- The last and most heavily loaded wheel in a low-priced model-truck servo; it turns the output shaft.
- Driving pinion: free-cutting steel 11SMnPb30, 10 teeth, module 0.3, 20° pressure angle, profile shift +0.4, 2.9 mm long, axis 7.95 mm away.
- Datum: the underside of a Ø5.4 mm flange on the output shaft, z = 0. The pinion's teeth run from z −2.8 to +0.1.
- Shaft seat: ground steel, Ø4.53 mm, from z 0 down to −2.5, then tapering to Ø4.2 mm. The wheel comes on from below and must not slip.
- Surrounding wall: Ø13.9 mm.
- Torque: 0.216 N m at stall, a third of that for long periods. Speed: 73 rpm at most. Greased.
- 200,000 a year.

Wear decides the width and price decides the metal. The centre distance gives 2 × 7.95 / 0.3 − 10 = 43 teeth, shifted in by 0.4 to suit the pinion. The tips are 13.26 mm across and clear the wall by 0.3 mm.

- The face is 2.5 mm, the whole length of the seat. Stall puts 0.216 N m / 6.45 mm = 33 N on the teeth, about 900 MPa of contact stress. That is high for brass and for the pinion's unhardened steel, so repeated stalls will wear both. A hardened steel wheel would last longer but wear the pinion faster, unless that were hardened too. Such a pair would cost more, and I accept the wear.
- Brass is turned and reamed from bar, then hobbed, with no heat treatment.
- The bore is 4.5 mm, a 0.03 mm press on the seat. With a friction of 0.1, holding 0.216 N m takes only 28 MPa over 2.4 mm of length.
- One end of the bore has a 0.1 mm chamfer, and that face goes on first.

The part in CadQuery (millimetres):

```python
"""Output wheel. Here z = 0 is its underside, 2.5 mm below the shaft's flange; the top, at z = 2.5, meets the flange."""

import math
import cadquery as cq

MODULE = 0.3
MESH_4 = (MODULE, 10, 43, 2.5)
SHIFT, BACKLASH, PRESSURE_ANGLE = 0.4, 0.02, 20  # pinions are shifted out, wheels in
LEAD_IN = 0.1
OUTPUT_BORE = 4.5


def gear_outline(z, module, teeth, shift):
    """Involute teeth, the first one on +x."""
    alpha = math.radians(PRESSURE_ANGLE)
    pitch = module * teeth / 2
    base, outer, inner = pitch * math.cos(alpha), pitch + module * (1 + shift), pitch - module * (1.25 - shift)
    involute = lambda a: math.tan(a) - a
    at_base = (module * (math.pi / 2 + 2 * shift * math.tan(alpha)) - BACKLASH) / (2 * pitch) + involute(alpha)
    half = lambda r: at_base - involute(math.acos(min(base / r, 1)))
    point = lambda r, a: (r * math.cos(a), r * math.sin(a))
    start = max(base, inner)
    middle = (start + outer) / 2
    step = 2 * math.pi / teeth
    outline = cq.Workplane("XY", origin=(0, 0, z)).moveTo(*point(inner, -half(start)))
    for k in range(teeth):
        a = k * step
        if inner < base:
            outline = outline.lineTo(*point(base, a - at_base))
        outline = (
            outline
            .threePointArc(point(middle, a - half(middle)), point(outer, a - half(outer)))
            .threePointArc(point(outer, a), point(outer, a + half(outer)))
            .threePointArc(point(middle, a + half(middle)), point(start, a + half(start)))
        )
        if inner < base:
            outline = outline.lineTo(*point(inner, a + at_base))
        outline = outline.threePointArc(point(inner, a + step / 2), point(inner, a + step - half(start)))
    return outline.close()


mesh = MESH_4
bore = OUTPUT_BORE

result = (
    gear_outline(0, mesh[0], mesh[2], -SHIFT)
    .extrude(mesh[3])
    .faces(">Z")
    .workplane(origin=(0, 0, mesh[3]))
    .hole(bore)
    .edges(cq.selectors.NearestToPointSelector((0, 0, mesh[3])))
    .chamfer(LEAD_IN)
)
```
